Four short links push a lifting frame up from swinging levers. Each robot has four, so 1,200 are made a year.

**Interfaces**
- Two parallel 20 mm hardened pins, 95 mm apart, each held in a plate on the same side of the link.
- Bought dry bushes run on the pins: 23 mm outside, 15 mm long, with a 30 × 1.5 mm flange toward the plate.
- From each plate's face to the circlip on its pin there are 16.5 mm. The link needs 0.5 mm of play on each side.
- The frame's underside lies 24 mm above the upper pin.

**Duty**
- 5 kN of compression and 1.7 kN of tension, with the load toward one corner.
- The lower pin turns 60° in the link on each lift, a million times, without grease.
- Indoor dust.

Stress is no problem here; fit is. The 16.5 mm on the pin, less the 1.5 mm flange and twice 0.5 mm of play, leaves 14 mm for the eye. Hot-rolled plate doesn't hold that, so I cut the link from 15 mm S355 by laser and spot-face each eye to 14 mm, on a 32 mm circle. The plate's tolerance then drops out of the end play.

The eyes are 38 mm across. That leaves 7.5 mm of steel round the 23 mm bush seat, and 5 mm between the upper eye and the frame. Both seats are reamed in one set-up, which keeps them parallel and the 95 mm equal on all four links; unequal links would twist the frame.

The shank is 22 mm wide and blends into the eyes with 20 mm radii. It carries 5,000 / (22 × 15) = 15 MPa. The flange takes 1.5 mm of the bush's 15 mm and lies outside the eye, so on the bush 5 kN over 20 × 13.5 mm is 18.5 MPa.

CAD program (build123d, mm):

```python
"""Lift link. Its top faces the plates and takes the bushes' flanges; the spot faces on its underside, z = 0, look toward the circlips."""

from build123d import *

PLATE_T = 15
PIN_D = 20
BUSH_WALL = 1.5
EYE_T, EYE_FACE_D = 14, 32  # eyes are spot-faced to this thickness, whatever the plate measures
LEAD_IN = 0.5
LINK = 95
LINK_W = 22
LINK_EYE_R = 19
DOWN = (Align.CENTER, Align.CENTER, Align.MAX)


def holes(plane, points, d, depth=60):
    """Drills into the piece being built, against the plane's normal."""
    with Locations(*[plane.location * Pos(*p) for p in points]):
        Cylinder(d / 2, depth, align=DOWN, mode=Mode.SUBTRACT)


def cones(plane, points, d, deep):
    with Locations(*[plane.location * Pos(*p) for p in points]):
        Cone(d / 2 - deep, d / 2, deep, align=DOWN, mode=Mode.SUBTRACT)


def seats(t, points, d, both=False):
    """H7 bores through a plate of thickness t, with a lead-in on top or on both faces."""
    holes(top(t), points, d)
    cones(top(t), points, d + 2 * LEAD_IN, LEAD_IN)
    if both:
        cones(UNDER, [(x, -y) for x, y in points], d + 2 * LEAD_IN, LEAD_IN)


def eyes(points, both=False):
    """Spot faces on the underside of a plate's eyes, measured from its top. both: with a lead-in there too."""
    under = [(x, -y) for x, y in points]
    holes(UNDER, under, EYE_FACE_D, PLATE_T - EYE_T)
    if both:
        cones(UNDER.offset(EYE_T - PLATE_T), under, PIN_D + 2 * LEAD_IN, LEAD_IN)


def top(z):
    return Plane.XY.offset(z)


UNDER = Plane((0, 0, 0), (1, 0, 0), (0, 0, -1))


def window(x0, x1, y0, y1, radius=0, plane=Plane.XY):
    with BuildSketch(plane) as sketch:
        with Locations(((x0 + x1) / 2, (y0 + y1) / 2)):
            RectangleRounded(x1 - x0, y1 - y0, radius) if radius else Rectangle(x1 - x0, y1 - y0)
    return sketch.sketch


def rod_plan(length, eye, width):
    with BuildSketch() as plan:
        add(window(0, length, -width / 2, width / 2))
        with Locations((0, 0), (length, 0)):
            Circle(eye)
        fillet([v for v in plan.vertices() if abs(abs(v.Y) - width / 2) < 0.01], 20)
    return plan.sketch


length = LINK

with BuildPart() as link:
    extrude(rod_plan(length, LINK_EYE_R, LINK_W), PLATE_T)
    seats(PLATE_T, [(0, 0), (length, 0)], PIN_D + 2 * BUSH_WALL)
    eyes([(0, 0), (length, 0)])

result = link.part
```
